The last jet of a diffusion pump blows the compressed gas sideways into the foreline, and this nozzle forms that jet from oil vapour at about 250 °C. It is fixed in a 16 mm hole in the side of an upright aluminium tube, 80 mm outside with a 1.5 mm wall, and points along the hole's axis at the foreline's 21 mm bore, which opens in the pump's wall 54.15 mm from the tube's centreline. Gas must reach the jet between nozzle and wall, and the tube is lifted out through the pump's 108.3 mm bore with the nozzle on it; yearly need, 200.

A short diverging nozzle is wanted, in a metal that can be welded to the aluminium tube. I turn it from 6061 bar, so shank, shoulder and bore share one axis.

- **Bore:** the throat is 11 mm and opens to 14 mm over 9 mm, so the vapour gains speed as it expands. Carried on at the same slope, the cone is 15.7 mm wide at the wall, inside the 21 mm foreline.
- **Reach:** the nozzle stands 9 mm out from the tube, so its mouth is 49 mm from the centreline. That leaves about 5 mm to the foreline's opening for gas to enter the jet, and lets the nozzle pass up the bore.
- **Shank:** 15.8 mm across and 3 mm long. The tube's curve takes up part of that length, and the shank still passes through the wall all round.
- **Shoulder:** 18 mm across. It stops the nozzle at the right depth and gives the weld an edge. Its outer rim has a 1.5 mm chamfer.

The part in OpenSCAD (millimetres):

```openscad
// Ejector nozzle. z runs along the hole's axis towards the foreline;
// z = 0 is the shoulder's seat on the tube, 40 mm from the tube's centreline.

$fn = 96;

PLAY = 0.2;
EJECTOR_D = 16;
EJECTOR_L = 9;
EJECTOR_IN = 3;
EJECTOR_THROAT = 11;
EJECTOR_MOUTH = 14;
RIM_CHAMFER = 1.5;

outer_r = EJECTOR_D / 2 + 1;
spigot_r = (EJECTOR_D - PLAY) / 2;

rotate_extrude()
    polygon([
        [EJECTOR_THROAT / 2, -EJECTOR_IN],
        [spigot_r, -EJECTOR_IN],
        [spigot_r, 0],
        [outer_r, 0],
        [outer_r, EJECTOR_L - RIM_CHAMFER],
        [outer_r - RIM_CHAMFER, EJECTOR_L],
        [EJECTOR_MOUTH / 2, EJECTOR_L],
        [EJECTOR_THROAT / 2, 0]
    ]);
```
